Between a robot's elbow housing and its wrist reducer runs a hollow beam that doesn't turn itself, with a 57 mm drive tube spinning inside it. From the elbow's joint face, which has a 240 mm pilot bore and 24 M12 threads on 280 mm, the reducer's face lies 1,265 mm ahead, with a 220 mm pilot and sixteen 11 mm holes on 254 mm; a 68 x 90 x 10 mm lip seal sits 22 mm behind that face, round the reducer's 68 mm input sleeve, and must keep the reducer's grease out of the beam. Seen from the elbow, a 10 mm dowel stands 12 mm out of the joint face on the left, level with the axis and on the bolts' circle. The reducer is greased through two M10x1 ports in the beam, on the right and underneath, and an 8 mm hole midway between them takes a pin of the gauge that sets the wrist's zero; all three lie 14 mm behind the reducer's face. Two clamps for a tool conduit, with M6 screws 40 mm apart, stand 107 mm from the axis, 15° to the right of straight up, at 365 and 945 mm. The bending moment is 8.6 kN·m at the elbow and 3.1 kN·m at the reducer, and the beam may weigh 50 kg at most. 400 a year.

The mass limit settles the material. This tube weighs about 35 kg in A356; in iron it would be about 92.

A tapered round tube follows the moment and resists the wrist's twist equally well in every direction. It is 186 mm across near the elbow and 162 mm near the wrist, with 16 mm walls. Where the tube leaves the rear flare the moment is about 8 kN·m, and 8.0e6 / 335,000 mm³ gives 24 MPa, low enough for cast aluminium under changing load.

Both ends flare into flanges with generous radii. The rear one is 320 mm across and 25 mm thick, with a faced seat for the bolt heads and a spigot for the elbow's pilot. At the front a 14 mm web closes the tube and holds the lip seal, so the reducer has its own grease room.

Sand casting with a core makes the hollow in one go. Flat pads for the conduit clamps are cast on. The casting is machined standing on either end.

The part in CadQuery (millimetres):

```python
"""Forearm. Its axis is Y, with Z up, and it runs towards -Y: the elbow's joint face is at y = -85, the reducer's face at y = -1350."""

import math
import cadquery as cq

FOREARM_LENGTH = 1700
STOCK = 3  # on cast faces that are machined
SPOT_FACE = 2  # under a head that bears on a casting
LEAD_IN = 1  # chamfer of milled seats
EDGE = 0.5  # chamfer of turned edges and milled rims
LOOSE = 0.15  # off a spigot that only has to enter its recess
CLEARANCE = {3: 3.4, 4: 4.5, 5: 5.5, 6: 6.6, 8: 9, 10: 11, 12: 13.5, 16: 17.5, 20: 22}
FIXTURE_HOLE = 8  # holds a piece on the machine's table
GAUGE_D, GAUGE_DEPTH = 8, 8  # each axis is mastered by a two-pin gauge, which enters both of its links only at zero
BARREL_FRONT = -85
# a bolt circle: diameter, count, size
FOREARM_FLANGE_D, FOREARM_FLANGE_T, FOREARM_PILOT_D, FOREARM_BOLTS = 320, 25, 240, (280, 24, 12)
FOREARM_ROOT_D, FOREARM_TIP_D, FOREARM_WALL = 186, 162, 16
BAND_D = 280
BAND_TO = 350
J4_CARRIER_D = 220
J4_CASE_BOLTS = (254, 16, 10)
J4_SEAL = (68, 90, 10)
HOSE_CLAMP_Y, HOSE_LEAN, HOSE_PAD = (-450, -1030), -15, 107
HOSE_CLAMP_PITCH = 40
GAUGE_ANGLE = math.radians(135)

FOREARM_DOWEL = (10, 30)
FOREARM_FRONT = BAND_TO - FOREARM_LENGTH
LEAN = math.radians(HOSE_LEAN)
HOSE_UP = cq.Vector(math.sin(LEAN), 0, math.cos(LEAN))
HOSE_PLANE = cq.Plane(origin=HOSE_UP * HOSE_PAD, xDir=(math.cos(LEAN), 0, -math.sin(LEAN)), normal=HOSE_UP)
HOSE_SCREWS = [(side * HOSE_CLAMP_PITCH / 2, y) for y in HOSE_CLAMP_Y for side in (1, -1)]
J4_WALL = FOREARM_FRONT + 22  # keeps the grease of J4 out of the forearm
FOREARM_FIXTURES = (FOREARM_FLANGE_D - 16, 4, FIXTURE_HOLE)


def turned(points):
    """An outline of (diameter, y) points, revolved about Y; a third number is that corner's radius."""
    corners = [(p[0] / 2, p[1]) for p in points]
    half = cq.Sketch().polygon(corners + corners[:1])
    for d, y, radius in (p for p in points if len(p) == 3):
        half = half.vertices(cq.selectors.NearestToPointSelector((d / 2, y, 0))).fillet(radius).reset()
    return cq.Workplane("XY").placeSketch(half).revolve(360, (0, 0, 0), (0, 1, 0))


def on_circle(work, bolts):
    """The places of a bolt circle, half a pitch off the axes."""
    d, count, size = bolts
    return work.polarArray(d / 2, 180 / count, 360, count)


def forearm_casting():
    rear, front = BARREL_FRONT, FOREARM_FRONT
    neck, bore, hole = rear - FOREARM_FLANGE_T - SPOT_FACE, J4_CARRIER_D - 2 * STOCK, J4_SEAL[1] - 2 * STOCK
    forearm = turned([
        (FOREARM_PILOT_D + 2 * STOCK, rear + 8), (FOREARM_PILOT_D + 2 * STOCK, rear + STOCK), (FOREARM_FLANGE_D, rear + STOCK),
        (FOREARM_FLANGE_D, neck, 4), (246, neck, 5), (232, neck - 36, 30), (FOREARM_ROOT_D, neck - 100, 160),
        (FOREARM_TIP_D, front + 120, 110), (BAND_D - 44, front + 44, 30), (BAND_D - 4, front + 32, 6), (BAND_D - 4, front - STOCK),
        (bore, front - STOCK), (bore, J4_WALL, 4), (hole, J4_WALL), (hole, J4_WALL + 14), (204, J4_WALL + 14, 4),
        (FOREARM_TIP_D - 2 * FOREARM_WALL, front + 112, 120),
        (FOREARM_ROOT_D - 2 * FOREARM_WALL, neck - 96, 170), (200, neck - 26, 30), (206, rear + 8),
    ])
    pads = (
        cq.Workplane(HOSE_PLANE)
        .pushPoints([(0, y) for y in HOSE_CLAMP_Y])
        .rect(62, 40)
        .extrude(-29)
        .edges(cq.selectors.ParallelDirSelector(HOSE_UP))
        .fillet(8)
    )
    # room for the heads of the fixture's screws
    pockets = on_circle(cq.Workplane("ZX", origin=(0, rear - 6, 0)), FOREARM_FIXTURES).circle(11).extrude(12)
    return forearm.union(pads).cut(pockets)


piece = forearm_casting()

# rear flange and spigot
spigot_d = FOREARM_PILOT_D - LOOSE
piece = piece.cut(turned([
    (spigot_d, BARREL_FRONT), (FOREARM_FLANGE_D + 4, BARREL_FRONT), (FOREARM_FLANGE_D + 4, BARREL_FRONT + 8 + LEAD_IN),
    (spigot_d - 4 * LEAD_IN, BARREL_FRONT + 8 + LEAD_IN), (spigot_d, BARREL_FRONT + 8 - LEAD_IN),
]))
piece = piece.cut(turned([
    (FOREARM_FLANGE_D + EDGE * out, BARREL_FRONT + EDGE * up) for out, up in ((-4, 1), (1, -1.5), (1, 1))
]))

# reducer face
piece = piece.cut(turned([
    (J4_CARRIER_D - 12, FOREARM_FRONT), (BAND_D + 2, FOREARM_FRONT),
    (BAND_D + 2, FOREARM_FRONT - STOCK - LEAD_IN), (J4_CARRIER_D - 12, FOREARM_FRONT - STOCK - LEAD_IN),
]))

# reducer pilot and seal seat
for y, d, depth in ((FOREARM_FRONT, J4_CARRIER_D, 9), (J4_WALL, *J4_SEAL[1:])):
    piece = piece.cut(turned([(0, y + depth), (d, y + depth), (d, y + LEAD_IN), (d + 2 * LEAD_IN, y), (0, y)]))

# bolt seats
seat, seat_d = BARREL_FRONT - FOREARM_FLANGE_T, FOREARM_BOLTS[0] - 26
piece = piece.cut(turned([
    (seat_d, seat), (FOREARM_FLANGE_D + 4, seat),
    (FOREARM_FLANGE_D + 4, seat - SPOT_FACE - LEAD_IN), (seat_d, seat - SPOT_FACE - LEAD_IN),
]))

# fixture holes
piece = on_circle(
    piece.copyWorkplane(cq.Workplane("ZX", origin=(0, BARREL_FRONT - 6, 0))), FOREARM_FIXTURES
).cskHole(FIXTURE_HOLE, FIXTURE_HOLE + 2 * EDGE, 90, FOREARM_FLANGE_T)

# flange bolts
rear_face = cq.Workplane("ZX", origin=(0, BARREL_FRONT, 0))
piece = on_circle(piece.copyWorkplane(rear_face), FOREARM_BOLTS).hole(CLEARANCE[FOREARM_BOLTS[2]], FOREARM_FLANGE_T + 1)

# dowel hole
piece = piece.copyWorkplane(rear_face).pushPoints([(0, FOREARM_BOLTS[0] / 2)]).hole(FOREARM_DOWEL[0] + 0.03, 14)

# J4 mastering hole
gauge_out = cq.Vector(math.cos(GAUGE_ANGLE), 0, -math.sin(GAUGE_ANGLE))
gauge_at = gauge_out * (BAND_D / 2 - 2) + cq.Vector(0, FOREARM_FRONT + 14, 0)
piece = piece.copyWorkplane(
    cq.Workplane(cq.Plane(origin=gauge_at, xDir=(0, 1, 0), normal=gauge_out))
).hole(GAUGE_D, GAUGE_DEPTH)

# reducer bolts
piece = on_circle(
    piece.copyWorkplane(cq.Workplane("XZ", origin=(0, FOREARM_FRONT, 0))), J4_CASE_BOLTS
).hole(J4_CASE_BOLTS[2], 21)

# hose clamp screws
piece = piece.copyWorkplane(cq.Workplane(HOSE_PLANE)).pushPoints(HOSE_SCREWS).hole(6, 14)

# grease ports and their ways
for side, origin in (
    ("ZY", (2 - BAND_D / 2, FOREARM_FRONT + 14, 0)),
    ("YX", (0, FOREARM_FRONT + 14, 2 - BAND_D / 2)),
):
    piece = piece.copyWorkplane(cq.Workplane(side, origin=origin)).cboreHole(5, 10, 9, 36)

result = piece
```
